- Carries everything in a 435 g indoor robot; 30,000 a year.
- Datum: floor under the middle axles; x rearward, y right, z up, mm.
- Wheel gearboxes and axle brackets hang at z 42. Left side, 3 mm screws from below: (±13.6, −37.7), (−9.5, −17.7), (17.4, −17.7), (±27.4, −11.2); from above: (±32.4, −29.7). Motor holder, z 38: (20.4, −5.4), (20.4, 1.7). Dowel holes in the gearbox's plates, 2 mm: (±5, −37.7), (−15.8, −17.7). Right side: the same, turned 180° about z.
- A gear rim reaches z 43.2 at x −6.6, y −30.2 to −32; likewise turned.
- Wheel motors: tops at z 39.9, at x 7.6, y −21.3 to 3.7, likewise turned; their holders are open above, so the chassis keeps them down. Their plugs, 4.5 × 4.1 mm, pass up through the floor to the circuit board.
- Lift gearbox, within y ±11.2 behind x −22: feet at z 49, (−31, ±22.5) and (26, −3.2); 0.34 N m.
- Circuit board: underside z 78.2, screws (38, ±9.8).
- Shell bosses: (−24, ±35, 58), (46.5, 0, 68), screwed from below.
- Four AA cells, removed sideways by hand; 0.4 mm contacts, springs 4.5 mm long when fitted.

So many fixed points at different heights suit one injection moulding in ABS. It starts as a 2 mm floor at z 42 to 44, with a low rim to stiffen it.

Two cells lie on each side of the lift gearbox. The upper one is 10.3 mm further in and 10.3 mm higher, so the axes are 14.6 mm apart, just over a cell's diameter. Stacked straight up, the upper cell would have only the lower one under it. With the step, two saddles carry both cells, and the outer side stays open for fingers. The contacts drop into slots at both ends; the slots' backs are 56.6 mm apart, which suits cell, spring and contacts.

Most screw bosses are 6 mm across and give a 3 mm screw about two diameters of thread. The tall posts for shell and board are hollow from below, which keeps their walls thin and lets the shell's screws in. Slots clear the two gear rims, which would otherwise cut 1.2 mm into the floor. Small dowels and ribs underneath place the gearboxes and brackets before they are screwed.

The model, in CadQuery:

```python
"""Chassis."""

from math import atan2, cos, radians, sin, sqrt, tan
import cadquery as cq

DRAFT, LEAST_DRAFT = 0.7, 0.55
WALL = 1.5
FLANGE = 2.0
SEAT, SEAT_D = 1.1, 6.0  # under a sunk 3 x 7 screw, which then bites two diameters deep
BOSS_D = 6.0
PILOT = {3: 2.4, 2.6: 2.1, 2.3: 1.85}
CLEAR = {3: 3.2, 2.6: 2.8, 2.3: 2.5}
HEAD = {3: (5.7, 2.5), 2.6: (4.9, 2.15), 2.3: (4.4, 1.9)}
LEAD_IN = 0.3
MODULE = 0.5
SHIFT = 0.4
PINION_TEETH, WHITE_TEETH, BLUE_TEETH, STAGE_TEETH, AXLE_TEETH = 8, 48, 44, 18, 44
MOTOR_D = 20
AXLE_HEIGHT = 18
SPLAY = 15
BLUE_X = MODULE * (BLUE_TEETH + STAGE_TEETH) / 2
END_GEAR = (BLUE_X + MODULE * (STAGE_TEETH + AXLE_TEETH * cos(radians(SPLAY))) / 2, 23.15)
MOTOR_REACH = MODULE * ((PINION_TEETH + WHITE_TEETH) / 2 + SHIFT)
WHITE_BEARING, MOTOR_HEIGHT = 55, 29.9
WHITE_AT = (BLUE_X * (cos(radians(WHITE_BEARING)) - 1), AXLE_HEIGHT + BLUE_X * sin(radians(WHITE_BEARING)))
MOTOR_AT = (WHITE_AT[0] + sqrt(MOTOR_REACH**2 - (WHITE_AT[1] - MOTOR_HEIGHT) ** 2), MOTOR_HEIGHT)
WHITE_FACE = (30.2, 32)
OUTER_SCREWS, INNER_SCREWS = [(-13.6, 37.7), (13.6, 37.7)], [(-9.5, 17.7), (17.4, 17.7)]
OUTER_DOWELS = [(-5, 37.7), (5, 37.7)]
INNER_DOWELS = [(-15.8, 17.7)]
DOWEL = (1.9, 1.8)
HOLDER_SCREWS, HOLDER_TOP = [(20.4, -5.4), (20.4, 1.7)], 38
OUTER_BRACKET, INNER_BRACKET = (1.7, 3.5), (-7.8, -6)
BRACKET_HALF, OUTER_BRACKET_SCREW, INNER_BRACKET_SCREW = 5, 6.8, -12.4
UNDER, FLOOR = 42, 44
BOSS_TOP = 48
CHASSIS_PLAN = [(-44, 24, 2), (-35, 39.7, 3), (51.6, 44.6, 3)]
PLUG_WAY = (31.4, 36.8, -4.2, 4.2, 1)  # the wheel motors' plugs pass it
SHELL_POSTS = [(-24, -35, 58), (-24, 35, 58), (46.5, 0, 68)]
BOARD_POSTS = [(38, -9.8), (38, 9.8)]
POST_D = 8.8
LIFT_FEET, FOOT_HEIGHT = [(-31, -22.5), (-31, 22.5), (26, -3.2)], 49
CELL_D, CELL_LENGTH, CELL_PIP = 14.3, 50.3, (5.1, 1.2)
CELL_STEP, LOWER_CELL = 10.3, (31.3, 54.5)
UPPER_CELL = (LOWER_CELL[0] - CELL_STEP, LOWER_CELL[1] + CELL_STEP)
STRIP, DIMPLE = 0.4, (1.8, 1)
PLUS_RECESS = 0.5  # behind the lips: the shortest LR6 pip, 1.0, reaches the dimple, and a flat minus end does not
CONTACT = (8.4, 9.4)
BARB, BARB_BITE = (1.2, 0.3), 0.1  # length and height; how far it cuts into the slot's end
LINK_SIDE = CELL_STEP + CONTACT[0]
SPRING_FITTED = 4.5
BAY_FRONT = -8
BAY_REAR = BAY_FRONT + 2 * STRIP + SPRING_FITTED + CELL_LENGTH + DIMPLE[1]
BAY_SIDES, BAY_WALL, BAY_RISE = (11.8, 37.4), 1.8, 2.2  # the end walls rise so far above a cell's axis
SADDLES, BOARD_REST = (2.5, 40.5), (14, 22)
BOARD_UNDER = 78.2


def both_sides(half):
    """A plan that is symmetric about y = 0, from its corners on +y."""
    return [*half, *((c[0], -c[1], *c[2:]) for c in reversed(half))]


def box(x0, x1, y0, y1, r=0):
    return [(x0, y0, r), (x1, y0, r), (x1, y1, r), (x0, y1, r)]


def outline(corners, inset=0.0, z=0.0):
    """A flat wire through corners (x, y) or (x, y, radius), moved in by inset."""
    points = [cq.Vector(c[0], c[1], z) for c in corners]
    hand = 1 if sum(a.cross(b).z for a, b in zip(points, points[1:] + points[:1])) > 0 else -1
    turns = []
    for k, c in enumerate(corners):
        come = (points[k] - points[k - 1]).normalized()
        go = (points[(k + 1) % len(points)] - points[k]).normalized()
        turn = atan2(come.cross(go).z, come.dot(go)) * hand
        along = come + go
        inward = cq.Vector(-along.y, along.x, 0).normalized() * hand
        corner = points[k] + inward * (inset / cos(turn / 2))
        convex = 1 if turn > 0 else -1
        r = max(c[2] - inset * convex, 0.05) if len(c) > 2 and c[2] else 0
        leg, bulge = r * tan(abs(turn) / 2), r * (1 / cos(turn / 2) - 1) * convex
        turns.append((corner - come * leg, corner + inward * bulge, corner + go * leg, r))
    edges = []
    for (start, middle, end, r), following in zip(turns, turns[1:] + turns[:1]):
        if r:
            edges.append(cq.Edge.makeThreePointArc(start, middle, end))
        if (following[0] - end).Length > 1e-6:
            edges.append(cq.Edge.makeLine(end, following[0]))
    return cq.Wire.assembleEdges(edges)


def prism(corners, z0, z1, draft=DRAFT, inset=0.0, on="XY"):
    """An outline drawn from z0 to z1, narrowing toward z1 by the draft."""
    start = outline(corners, inset, z0)
    if draft:
        end = outline(corners, inset + abs(z1 - z0) * tan(radians(draft)), z1)
        solid = cq.Solid.makeLoft([start, end], True)
    else:
        solid = cq.Solid.extrudeLinear(start, [], cq.Vector(0, 0, z1 - z0))
    return solid.moved(cq.Location(cq.Plane.named(on)))


def pin(at, d, z0, z1, draft=DRAFT):
    """A round boss or hole from z0 to z1, narrowing toward z1 by the draft."""
    length, base, way = abs(z1 - z0), cq.Vector(at[0], at[1], z0), cq.Vector(0, 0, 1 if z1 > z0 else -1)
    if not draft:
        return cq.Solid.makeCylinder(d / 2, length, base, way)
    return cq.Solid.makeCone(d / 2, d / 2 - length * tan(radians(draft)), length, base, way)


def hole(at, d, z0, z1, draft=0.0):
    """A hole with a lead-in at its mouth z0."""
    way = 1 if z1 > z0 else -1
    end_r = d / 2 - abs(z1 - z0) * tan(radians(draft))
    return turned(at, [(0, z0), (d / 2 + LEAD_IN, z0), (d / 2, z0 + way * LEAD_IN), (end_r, z1), (0, z1)])


def peg(at, d, z0, z1):
    """A dowel from z0, with a lead-in at its end z1."""
    way = 1 if z1 > z0 else -1
    return turned(at, [(0, z0), (d / 2, z0), (d / 2, z1 - way * LEAD_IN), (d / 2 - LEAD_IN, z1), (0, z1)])


def turned(at, profile):
    """A profile of (r, z) revolved about the upright axis through at."""
    return (
        cq.Workplane("XZ")
        .polyline(profile)
        .close()
        .revolve(360, (0, 0, 0), (0, 1, 0))
        .translate((at[0], at[1], 0))
        .val()
    )


def together(*features):
    """Several features on one stack, to be joined or cut at once."""
    return cq.Workplane("XY").newObject(features)


def pilot(at, d, z0, z1):
    """A deep, drafted hole for a screw of diameter d."""
    return hole(at, PILOT[d] + 0.05, z0, z1, LEAST_DRAFT)


SIDES = {"left": cq.Location(), "right": cq.Location(cq.Vector(0, 0, 0), cq.Vector(0, 0, 1), 180)}


def end_axle_frame(end):
    """The frame of the front (-1) or rear (1) axle of the left drive, on the floor under its gear; outward is -y."""
    return cq.Location(cq.Vector(end * END_GEAR[0], -END_GEAR[1], 0), cq.Vector(0, 0, 1), end * SPLAY)


def drive_screws():
    """Where the left drive's screws enter the chassis from below."""
    return [(x, -out) for x, out in OUTER_SCREWS + INNER_SCREWS] + bracket_screws(INNER_BRACKET_SCREW)


def bracket_screws(along):
    return [(end_axle_frame(end) * cq.Location(cq.Vector(0, -along, 0))).toTuple()[0][:2] for end in (-1, 1)]


def on_both_drives(places):
    return [(s * x, s * y) for s in (1, -1) for x, y in places]


def drive_locators():
    """Under the chassis: dowels for the left drive's plates, and for each of its brackets a pocket of low ribs, which sets the mesh of the end axle's gear."""
    def rib(end, x0, x1, out0, out1):
        corners = box(x0, x1, -out0, -out1)
        sections = [outline(corners, inset, UNDER - low) for inset, low in ((0, 0), (0, 0.9), (LEAD_IN, 1.2))]
        return cq.Solid.makeLoft(sections, True).moved(end_axle_frame(end))

    near, far = BRACKET_HALF + 0.05, BRACKET_HALF + 1.25
    spans = [(1, (1.7, 9)), (-1, (2, 9)), (1, (-15, -6)), (-1, (-15.4, -12))]
    ribs = [rib(end, side * end * near, side * end * far, *span) for end in (-1, 1) for side, span in spans]
    stop_spans = [(OUTER_BRACKET[0] - 1.2, OUTER_BRACKET[0]), (INNER_BRACKET[1], INNER_BRACKET[1] + 1.2)]
    stops = [rib(end, -2.5, 2.5, *span) for end in (-1, 1) for span in stop_spans]
    return ribs + stops + [peg((x, -out), DOWEL[0], UNDER, UNDER - DOWEL[1]) for x, out in OUTER_DOWELS + INNER_DOWELS]


LINK_CENTRE = tuple((a + b) / 2 for a, b in zip(LOWER_CELL, UPPER_CELL))


def contact_slots(side):
    """One slot for the link contact at the rear, one for each end contact at the front, and the ways of the springs and pips between the lips."""
    def slot(x0, x1, y, half, z):
        return prism(box(x0, x1, side * y - half, side * y + half), z, BOARD_UNDER, -0.52)

    gap, barbs = STRIP + 0.25, BARB[1] - BARB_BITE - 0.02
    slots = [slot(BAY_REAR - gap, BAY_REAR, LINK_CENTRE[0], LINK_SIDE / 2 + barbs, LINK_CENTRE[1] - LINK_SIDE / 2 - BARB[1])]
    for y, z in (LOWER_CELL, UPPER_CELL):
        slots.append(slot(BAY_FRONT, BAY_FRONT + gap, y, CONTACT[0] / 2 + barbs, z - CONTACT[1] / 2))
        slots.append(slot(BAY_FRONT + 0.3, BAY_REAR - 0.3, y, CELL_PIP[0] / 2 + 0.4, z - CONTACT[0] / 2 + 0.6))
    return slots


def contact_ribs(side):
    """Crush ribs behind the lips, which press each contact against the back of its slot."""
    def pair(wall, facing, y, half, floor):
        section = [(wall + facing * out, floor + up) for out, up in ((STRIP - 0.03, 0), (STRIP + 0.4, 0), (STRIP + 0.4, 4), (STRIP - 0.03, 2.8))]
        return [prism(section, -side * (y + k * (half - 0.9)), -side * (y + k * (half - 0.3)), 0, on="XZ") for k in (-1, 1)]

    ends = [rib for y, z in (LOWER_CELL, UPPER_CELL) for rib in pair(BAY_FRONT, 1, y, CONTACT[0] / 2, z - CONTACT[1] / 2)]
    return ends + pair(BAY_REAR, -1, LINK_CENTRE[0], LINK_SIDE / 2, LINK_CENTRE[1] - LINK_SIDE / 2 - BARB[1])


def cell_seat(side, y, z):
    """The trough that a cell needs in the saddles."""
    r, low, middle = CELL_D / 2 + 0.15, z - CELL_D / 2, side * y
    section = [
        (middle - r - 0.4, 80),
        (middle - r + 0.1, low, r - 0.1),
        (middle + r - 0.1, low, r - 0.1),
        (middle + r + 0.4, 80),
    ]
    return prism(section, BAY_FRONT, BAY_REAR, 0, on="YZ")


def bay(side):
    """Two stepped end walls, an inner wall that also props the board, and two saddles; the outer side is open to the fingers."""
    def block(a, b, c, d, z0, z1, draft):
        return prism(box(a, b, side * c, side * d), z0, z1, draft)

    (y0, y1), lip = BAY_SIDES, STRIP + DIMPLE[1] + PLUS_RECESS
    x0, x1, step = BAY_FRONT - BAY_WALL, BAY_REAR + BAY_WALL, LOWER_CELL[0] - CONTACT[0] / 2
    room = block(BAY_FRONT + lip + 0.1, BAY_REAR - lip - 0.1, y0 + BAY_WALL, y1 + 1, FLOOR, BOARD_UNDER, -0.52)
    tops = [block(a, b, y0 - 1, y1 + 1, UPPER_CELL[1] + BAY_RISE, BOARD_UNDER, -0.52) for a, b in ((x0 - 1, BOARD_REST[0]), (BOARD_REST[1], x1 + 1))]
    steps = [block(a, b, c, y1 + 1, LOWER_CELL[1] + BAY_RISE, BOARD_UNDER, -0.52) for a, b, c in ((x0 - 1, x1 + 1, step), (BAY_REAR - 2 * lip, BAY_REAR - 0.3, UPPER_CELL[0]))]
    saddles = [
        block(x - 0.8, x + 0.8, y0 + 1, y1 - 1, FLOOR, UPPER_CELL[1] - 3, 0.52).cut(cell_seat(side, *LOWER_CELL), cell_seat(side, *UPPER_CELL))
        for x in SADDLES
    ]
    return (
        together(block(x0, x1, y0, y1, FLOOR, BOARD_UNDER, 0.52))
        .cut(together(room))
        .cut(together(*tops, *steps, *contact_slots(side)))
        .union(together(*saddles, *contact_ribs(side)))
    )


def post_wells():
    """The hollows of the tall posts, open below."""
    return [pin((x, y), HEAD[3][0] + 0.5, z - FLANGE, UNDER, -LEAST_DRAFT) for x, y, z in SHELL_POSTS] + [pin(at, 3.6, BOARD_UNDER - 11.2, UNDER, -LEAST_DRAFT) for at in BOARD_POSTS]


def make_chassis():
    plan = both_sides(CHASSIS_PLAN)
    screws, holders, brackets = map(on_both_drives, (drive_screws(), HOLDER_SCREWS, bracket_screws(OUTER_BRACKET_SCREW)))
    blind = [(x, y) for x, y in screws if x > BAY_FRONT - BOSS_D and abs(y) < UPPER_CELL[0]]  # under the bays' walls and upper cells

    part = together(prism(plan, UNDER, FLOOR + 1.2)).cut(together(prism(plan, FLOOR + 1.2, FLOOR, 0, WALL)))
    part = part.union(bay(-1)).union(bay(1))

    part = part.union(together(
        *(pin(at, BOSS_D, FLOOR, BOSS_TOP + 1.6 * (at in blind)) for at in screws),
        *(pin(at, BOSS_D + 0.4, FLOOR, FOOT_HEIGHT) for at in LIFT_FEET),
    ))
    part = part.union(together(
        *(pin((x, y), POST_D, z, FLOOR, -LEAST_DRAFT) for x, y, z in SHELL_POSTS),
        *(pin(at, BOSS_D + 0.4, BOARD_UNDER, FLOOR, -LEAST_DRAFT) for at in BOARD_POSTS),
    ))
    part = part.union(together(*(pin(at, BOSS_D, UNDER, HOLDER_TOP) for at in holders)))
    part = part.union(together(*(rib.moved(turn) for turn in SIDES.values() for rib in drive_locators())))
    part = part.union(together(
        *(prism(box(s * (MOTOR_AT[0] - 4), s * (MOTOR_AT[0] + 4), -s * 1.5, -s * 2.7), UNDER, MOTOR_AT[1] + MOTOR_D / 2 + 0.1, 0) for s in (1, -1))
    ))

    part = part.cut(together(
        *(pilot(at, 3, UNDER, BOSS_TOP + 0.6 * (at in blind)) for at in screws),
        *(pilot(at, 3, FOOT_HEIGHT, UNDER) for at in LIFT_FEET),
    ))
    part = part.cut(together(
        *(pilot(at, 3, HOLDER_TOP, FLOOR) for at in holders),
        *(pin(at, CLEAR[3], UNDER, FLOOR, 0) for at in brackets),
        *(pin(at, SEAT_D, UNDER + SEAT, FLOOR, 0) for at in brackets),
    ))
    white_way = prism(box(WHITE_AT[0] - 7, WHITE_AT[0] + 7, -WHITE_FACE[1] - 0.5, -WHITE_FACE[0] + 2.4), UNDER, FLOOR, 0)
    part = part.cut(together(*(white_way.moved(turn) for turn in SIDES.values())))
    part = part.cut(together(*post_wells(), *(pilot(at, 3, BOARD_UNDER, BOARD_UNDER - 10) for at in BOARD_POSTS)))
    return part.cut(together(
        *(pin((x, y), CLEAR[3], z, z - FLANGE, 0) for x, y, z in SHELL_POSTS),
        prism(box(*PLUG_WAY), UNDER, FLOOR, 0),
    ))


result = make_chassis()
```
